A propeller guard on a quadcopter is an arc of 8 mm steel tube, held by two struts from a small steel plate under the arm. This strut's root is the datum, on its own axis, with x pointing outward along the arm and z up. The plate's top face is 3 mm below the axis and runs 29 mm outward; the arm's side wall is 3.6 mm away on the -y side. The strut meets the arc's centreline at (113, 69, 47), where the arc runs level at 109° from x and has a radius of 255 mm. Both ends are welded. In the worst case the arc presses down on it with 48 N. It works outdoors in dry weather, and the group builds 40 a year.

Steel tube suits a slim part that is welded at both ends. A diameter of 6 mm puts the strut on the plate and leaves 0.6 mm beside the arm.

The wall follows from the load. At the plate's edge, 48 N bends the strut with 48 × 84 = 4.0 N·m and twists it with 48 × 69 = 3.3 N·m. In 6 × 1 mm tube this combines to about 290 MPa, under the 355 MPa of S355. The sum takes the far end as free, which is on the safe side; by the same sum a 0.6 mm wall would reach about 395 MPa.

One bend of about 48° does the whole job. The tube first runs straight along the plate for 28 mm, which gives a long weld, then turns on a 24 mm radius and aims at the arc. Its far end is coped to the arc's 8 mm diameter, so that the weld closes a tight joint instead of filling a gap.

CAD program (build123d, mm):

```python
"""Left strut."""

import math
from build123d import *

ARM_Z = 252
GUARD_Z = 302
GUARD_R = 255
GUARD_CENTRE = 294
GUARD_D = 8
STRUT_D, STRUT_WALL, STRUT_BEND_R = 6, 1, 24
STRUT_FROM, STRUT_KNEE, STRUT_Y, STRUT_MEETS = 422, 461, 13.6, 19  # the last in degrees round the arc


def polar(r, degrees):
    return r * math.cos(math.radians(degrees)), r * math.sin(math.radians(degrees))


def strut_line(side):
    """A strut's root, knee and the point where it aims at the arc's centre line, from its root; and the arc's direction there."""
    x, y = polar(GUARD_R, STRUT_MEETS)
    head = Vector(GUARD_CENTRE + x - STRUT_FROM, side * (y - STRUT_Y), GUARD_Z - ARM_Z - STRUT_D / 2)
    return Vector(0, 0, 0), Vector(STRUT_KNEE - STRUT_FROM, 0, 0), head, Vector(*polar(1, 90 + side * STRUT_MEETS))


root, knee, head, along = strut_line(1)
with BuildPart() as strut:
    with BuildLine() as path:
        FilletPolyline(root, knee, head, radius=STRUT_BEND_R)
    with BuildSketch(Plane.YZ):
        Circle(STRUT_D / 2)
        Circle(STRUT_D / 2 - STRUT_WALL, mode=Mode.SUBTRACT)
    sweep(path=path.line)
    with Locations(Plane(head, z_dir=along)):
        Cylinder(GUARD_D / 2, 3 * GUARD_D, mode=Mode.SUBTRACT)  # coped to the arc

result = strut.part
```
